The middle housing of a servo motor holds the stator, joins the two end brackets and sheds about 70 W into still air at 40 °C; 20,000 are needed a year. From its front face (z = 0, y up), it grips a steel core 120.2 mm across from z = 16 to 66 against 13.8 N m, clocked by a 4 mm pin on top at z = 60. Bracket spigots, 5 mm long, enter at the front (118 mm) and at z = 95 (120 mm), each with a 1.5 mm O-ring and four M6 screws at radius 67 mm, at 30° and every 90°. A terminal box sits on top at y = 65, with M3 screws at x = ±11.5, z = 68.5 and 77.5, an M4 at x = −5.5, z = 63, and three 2.4 mm leads passing near z = 78. Mounting-screw heads 13 mm across pass at x and y = ±51.3.

The section is constant over 95 mm and needs fins, so it is extruded in 6063-T6, then bored, faced and tapped. An extrusion needs no draft, so the wall round the core is about 3 mm at the roots of the fins along its whole length.

The bore is 120, which leaves 0.2 of grip: 0.2/120 × 69,000 = 115 MPa mean in the wall, a little less as the core gives. It steps down to 118 at z = 16, and that 1 mm shoulder stops the core. Both ends open by 1.2 in radius over 2.1 for the O-rings.

Fins 2 thick at 6.3 pitch cover both sides and the underside. The top stays flat for the box. Beside the M6 threads the grooves are only 1.6 deep, which leaves 2.4 of metal outside the thread. The corners are cut back to radius 64.9; the screw heads reach in to 72.5 − 6.5 = 66.

The leads' window is 15 x 18 and lies behind the core, so it does not cut the gripping wall.

The model, in FreeCAD:

```python
"""Frame. z = 0 is its front face, and y is up. Sizes named _AT, _FROM and _TO count from the motor's mounting face, 15 in front of that."""

import math
import FreeCAD as App
import Part
from FreeCAD import Vector

FLANGE = 130
HALF = FLANGE / 2
FRAME_FROM = 15
FRAME_TO = 110
POWER_AT = 88
TOP_ARM = 40.5
SIDE_ARM = 39
BOLT_R = 67
BOLT_ANGLE = 30
BOLT_SINK_D = 10.5
FIN_COUNT, FIN_PITCH, FIN_T, FIN_ROOT_R, OVER_BOLT = 13, 6.3, 2, 63, 1.6  # the underside has the same fins
CHANNELS, CHANNEL_DEPTH = ((29.4, 33), (35, 38.2)), 9
FLUTE_R, FLUTE_DEPTH, FLUTE_PITCH = 0.6, 0.45, 1.7
FRAME_L = FRAME_TO - FRAME_FROM
WINDOW_W, WINDOW_L, WINDOW_R, WINDOW_AT = 15, 18, 4, 93  # way of the power leads
WINDOW_DEPTH = 10
FRONT_SPIGOT_D = 118
CORD_SEAT = 1.2
CORD_ROOM = 2.1
STACK_FROM = 31
STATOR_D = 120
STATOR_PIN_D = 4
STATOR_PIN_AT = 75
BOX_SCREW = (11.5, 4.5)
EARTH = (-5.5, 10)
PITCH = {2: 0.4, 2.5: 0.45, 3: 0.5, 4: 0.7, 5: 0.8, 6: 1}
FRAME_TAP = (6, 16)
Z = Vector(0, 0, 1)


def polar(r, angle):
    return (r * math.cos(math.radians(angle)), r * math.sin(math.radians(angle)))


def pinwheel(x, y):
    return [(x, y), (-y, x), (-x, -y), (y, -x)]


def corners(x, y):
    return [(x, y), (-x, y), (-x, -y), (x, -y)]


BOLTS = pinwheel(*polar(BOLT_R, BOLT_ANGLE))


def turned(*points):
    """A closed outline through (r, z), revolved about the z axis."""
    outline = [Vector(r, 0, z) for r, z in points]
    face = Part.Face(Part.makePolygon(outline + outline[:1]))
    return face.revolve(Vector(0, 0, 0), Z, 360)


def rounded_box(length, width, height, r, corner):
    """A box from its low corner, with its upright edges rounded."""
    box = Part.makeBox(length, width, height, corner)
    return box.makeFillet(r, [e for e in box.Edges if e.BoundBox.ZLength > height / 2])


def drilled_depth(d, depth):
    return depth + 2 * PITCH[d]


def tapped_hole(d, depth):
    """A blind thread that goes down from z = 0, with its core hole and the drill's point."""
    core, end = (d - PITCH[d]) / 2, drilled_depth(d, depth)
    return turned((0, 0), (d / 2, 0), (d / 2, -depth), (core, -depth), (core, -end),
                  (0, -end - core * math.tan(math.radians(20))))


def cross(round_r, corner):
    """Body of the frame: the corners are left open for the mounting bolts."""
    sides = rounded_box(FLANGE, 2 * SIDE_ARM, FRAME_L, corner, Vector(-HALF, -SIDE_ARM, 0))
    upright = rounded_box(2 * TOP_ARM, FLANGE, FRAME_L, corner, Vector(-TOP_ARM, -HALF, 0))
    return sides.multiFuse([upright, Part.makeCylinder(round_r, FRAME_L)]).removeSplitter()


def extrusion():
    """The extrusion: fins on three sides, a flat top with two channels at each edge, fluted corners."""
    gap = FIN_PITCH - FIN_T
    slots = []
    for k in range(FIN_COUNT - 1):
        y = (k + 1 - FIN_COUNT / 2) * FIN_PITCH
        over_bolt = y + gap / 2 > polar(BOLT_R, BOLT_ANGLE)[1] - BOLT_SINK_D / 2
        root = HALF - OVER_BOLT if over_bolt else math.sqrt(FIN_ROOT_R**2 - (abs(y) - gap / 4) ** 2)
        slot = rounded_box(FLANGE / 4, gap, FRAME_L, 1, Vector(root, y - gap / 2, 0))
        slots += [slot.rotated(Vector(0, 0, 0), Z, angle) for angle in (180, 270, 0)]
    for side, depth in ((-1, OVER_BOLT), (1, CHANNEL_DEPTH)):
        for start, end in CHANNELS:
            low = min(side * start, side * end)
            slots.append(rounded_box(end - start, FLANGE / 4, FRAME_L, 0.8, Vector(low, HALF - depth, 0)))
    body = cross(HALF - 0.1, 0.8).cut(slots)

    tips = []
    for e in body.Edges:
        if e.BoundBox.ZLength > FRAME_L / 2:
            x, y = abs(e.CenterOfMass.x), abs(e.CenterOfMass.y)
            if abs(max(x, y) - HALF) < 1e-4 and min(x, y) < CHANNELS[1][0] + 2:
                tips.append(e)
    body = body.makeFillet(0.5, tips)

    proud = FLUTE_R - FLUTE_DEPTH
    flutes = [(HALF - (k + 1.1) * FLUTE_PITCH, SIDE_ARM + proud) for k in range(7)]
    flutes += [(TOP_ARM + proud, HALF - (k + 1.1) * FLUTE_PITCH) for k in range(7)]
    flutes += [polar(HALF - 0.1 + proud, 44.2 + (k - 4) * 1.4) for k in range(9)]
    cutters = []
    for x, y in [p for flute in flutes for p in corners(*flute)]:
        # the cylinder's seam points away from the frame
        cutter = Part.makeCylinder(FLUTE_R, FRAME_L, Vector(x, y, 0))
        cutters.append(cutter.rotated(Vector(x, y, 0), Z, 0 if x > 0 else 180))
    return body.cut(cutters)


def frame_bore():
    """(r, z) from the front: O-ring room, spigot seat, the stack's shoulder, stator seat, O-ring room."""
    front, rear, shoulder = FRONT_SPIGOT_D / 2, STATOR_D / 2, STACK_FROM - FRAME_FROM
    return [(front + CORD_SEAT + 0.3, 0), (front + CORD_SEAT, 0.3), (front + CORD_SEAT, CORD_ROOM), (front + 0.3, CORD_ROOM), (front, CORD_ROOM + 0.3),
            (front, shoulder), (rear, shoulder), (rear, FRAME_L - CORD_ROOM - 0.3), (rear + 0.3, FRAME_L - CORD_ROOM),
            (rear + CORD_SEAT, FRAME_L - CORD_ROOM), (rear + CORD_SEAT, FRAME_L - 0.3), (rear + CORD_SEAT + 0.3, FRAME_L)]


frame = extrusion().cut(turned((0, 0), *frame_bore(), (0, FRAME_L)))

holes = []
for x, y in BOLTS:
    for z, turn in ((0, 180), (FRAME_L, 0)):
        place = App.Placement(Vector(x, y, z), App.Rotation(Vector(1, 0, 0), turn))
        holes.append(tapped_hole(*FRAME_TAP).transformed(place.toMatrix()))
frame = frame.cut(holes)

# openings in the flat top: x stays, y runs to the front, z points up out of the frame
top = App.Placement(Vector(0, HALF, -FRAME_FROM), App.Rotation(Vector(1, 0, 0), -90))
openings = [rounded_box(WINDOW_W, WINDOW_L, WINDOW_DEPTH, WINDOW_R,
                        Vector(-WINDOW_W / 2, -WINDOW_AT - WINDOW_L / 2, -WINDOW_DEPTH))]
round_holes = [(x, y - POWER_AT, 3 / 2) for x, y in corners(*BOX_SCREW)]
round_holes.append((0, -STATOR_PIN_AT, STATOR_PIN_D / 2))
round_holes.append((EARTH[0], EARTH[1] - POWER_AT, 4 / 2))
openings += [Part.makeCylinder(r, WINDOW_DEPTH, Vector(x, y, -WINDOW_DEPTH)) for x, y, r in round_holes]
frame = frame.cut([opening.transformed(top.toMatrix()) for opening in openings])

result = frame.removeSplitter()
Part.show(result)
```
